A robot's wrist head swings in the slot of a fork. An opening in the slot's floor must be closed, so that no finger gets in behind the head. Origin on the tilt axis (y); x points out of the slot, z up.

- Slot: y −31 to 26, floor at x = −68, height ±51.5.
- Opening in the floor: 43 mm wide and 66 mm high, centred on y = 0, z = 0.
- Two M3 threads in the floor at (y, z) = (−16, −39) and (12, −39). They are reached along x before the head goes in.
- The head is a barrel 100 mm across about the y axis, with a nose 68 mm across that swings to 120° up and down.
- Gaps to the moving head: 1 to 3 mm.
- No load but a push by hand. Visible, wiped with alcohol.
- 250 a year.

Two moving shapes carve this part. A hollow face of 52 mm radius follows the barrel with a 2 mm gap. Above and below it, slopes at the nose's end angle keep 1.5 mm from the nose. What remains is a wedge that thins to 2 mm at its upper and lower ends.

It is 53 mm wide in a 57 mm slot, so it drops in with 2 mm at each side and still covers the 43 mm opening. The back is hollowed 9 mm deep, which saves powder and leaves about 3 mm of wall at the thinnest place.

Both screws sit below the opening. Their heads go into 6.5 mm holes and bear on 2 mm of plastic, which is enough where nothing pulls.

At 250 a year, a mould for one small curved cover would be hard to repay. PA12 is printed from powder without tooling or draft, then painted.

The part in FreeCAD (millimetres):

```python
"""Slot lid. Fills the fork's slot up to the head's barrel, so that no finger gets in; its slopes clear the nose at both ends of J5."""

import math
import FreeCAD as App
import Part
from FreeCAD import Vector

LIMITS = {"J1": (-170, 170), "J2": (-100, 135), "J3": (-136, 153), "J4": (-270, 270), "J5": (-120, 120), "J6": (-360, 360)}
CLEAR = {2: 2.4, 2.5: 2.9, 3: 3.4, 4: 4.5, 5: 5.5, 6: 6.6, 8: 9, 10: 11}  # ISO 273
LID_T = 2
FORK_R = 51.5
FORK_GAP = (-31, 26)
FORK_SLOT = -68
SLOT_LID_SCREWS = [(-16, -39), (12, -39)]
HEAD_D = 100
NOSE_LIP = 68


def polar(radius, angle, centre=(0, 0)):
    return (centre[0] + radius * math.cos(math.radians(angle)), centre[1] + radius * math.sin(math.radians(angle)))


def mirrored(half, y):
    """The outline of which half gives the side of positive v."""
    corners = [*half, *[(u, -v) for u, v in half[::-1]]]
    points = [Vector(u, y, v) for u, v in corners]
    return Part.Face(Part.makePolygon([*points, points[0]]))


slope = [polar(along, LIMITS["J5"][1], polar(NOSE_LIP / 2 + 1.5, LIMITS["J5"][1] + 90)) for along in (30, 70)]
start, end = FORK_GAP[0] + 2, FORK_GAP[1] - 2
lid = mirrored([*slope, (FORK_SLOT + LID_T, FORK_R), (FORK_SLOT, FORK_R)], start).extrude(Vector(0, end - start, 0))
lid = lid.cut(Part.makeCylinder(HEAD_D / 2 + 2, end - start, Vector(0, start, 0), Vector(0, 1, 0)))

pocket = Part.makeBox(9, 43, 50, Vector(FORK_SLOT, sum(FORK_GAP) / 2 - 43 / 2, -25))
pocket = pocket.makeFillet(6, [e for e in pocket.Edges if abs(e.Length - 9) < 1e-6])
lid = lid.cut(pocket)

for y, z in SLOT_LID_SCREWS:
    lid = lid.cut(Part.makeCylinder(CLEAR[3] / 2, -FORK_SLOT, Vector(FORK_SLOT, y, z), Vector(1, 0, 0)))
    lid = lid.cut(Part.makeCylinder(6.5 / 2, -FORK_SLOT - LID_T, Vector(FORK_SLOT + LID_T, y, z), Vector(1, 0, 0)))

result = lid.removeSplitter()
Part.show(result)
```
